The upper end of a cryopump's drive rod runs in a dry bush, 14 mm outside and 11 mm long, which needs a removable holder that also closes the helium space at up to 26 bar. Measured from the housing's top face, the housing has an M20 × 1.5 thread 12 mm deep, an 18 mm bore in line with the rod down to 18.5 mm, where a ledge with an 11 mm hole follows, and a recess 25.4 mm wide and 1.5 mm deep for an O-ring of 2 mm cord. The 10 mm rod rises to 15 mm above the face, the bush takes 35 N sideways and is renewed after 10,000 hours, yield needs a factor of two, and we make 400 pumps a year.

The holder must line the bush up with the rod, and a thread alone is too loose for that. A plain 17.97 mm pilot below the thread therefore fits the 18 mm bore. Thread, pilot and bush seat are turned in one chucking, so they share an axis. The material is 6061-T6.

The pilot ends 18 mm down, 0.5 mm above the housing's ledge, so the bush cannot work out into the drive.

A 28 mm head covers the O-ring recess and seats on the face outside it. Gas lifts it with 2.6 MPa × 507 mm² = 1.3 kN. The thread relief, 17.75 mm outside and 11 mm inside, sees 1,320 N / 152 mm² = 9 MPa.

The 11 mm bore runs 17 mm above the face, 2 mm past the rod's highest point. The 3 mm roof is stressed to about 0.75 × 2.6 × (5.5 / 3)² = 7 MPa.

Two 3 mm holes, 20 mm apart, take a pin spanner for service.

The model, in CadQuery:

```python
"""Rod cap."""

import cadquery as cq

EDGE, LEAD_IN = 0.5, 1
SLIP = 0.06
PITCH = {3: 0.5, 4: 0.7, 5: 0.8, 6: 1, 10: 1, 14: 1.5, 16: 1, 20: 1.5, 34: 1.5}
ROD_HOLE = 11
BUSH_D = 14
BUSH_L = 11
CAP_D, CAP_H, CAP_M, CAP_THREAD, CAP_PILOT, CAP_TAIL, CAP_ROOF = 28, 20, 20, 11, 18, 18, 3
CAP_PIN_D, CAP_PIN_PCD = 3, 20  # for a pin spanner


def stud(m, length):
    """A male thread with a relief at its shoulder and a chamfer at its tip."""
    relief = 2 * PITCH[m]
    thread = (
        cq.Workplane("XY", origin=(0, 0, -relief))
        .circle(m / 2)
        .extrude(relief - length)
        .faces("<Z").edges().chamfer(0.75 * PITCH[m])
    )
    return cq.Workplane("XY").circle(m / 2 - 0.75 * PITCH[m]).extrude(-relief).union(thread)


head = cq.Workplane("XY").circle(CAP_D / 2).extrude(CAP_H).faces(">Z").edges().chamfer(LEAD_IN)

pilot = (
    cq.Workplane("XY", origin=(0, 0, -CAP_TAIL))
    .circle((CAP_PILOT - SLIP / 2) / 2)
    .extrude(CAP_TAIL - CAP_THREAD + LEAD_IN)
    .faces("<Z").edges().chamfer(EDGE)
)

result = (
    head.union(stud(CAP_M, CAP_THREAD))
    .union(pilot)
    .faces("<Z").workplane()
    .cboreHole(ROD_HOLE, BUSH_D, BUSH_L, CAP_TAIL + CAP_H - CAP_ROOF)
    .faces(">Z").workplane()
    .polarArray(CAP_PIN_PCD / 2, 0, 360, 2)
    .hole(CAP_PIN_D, CAP_PIN_D)
)
```
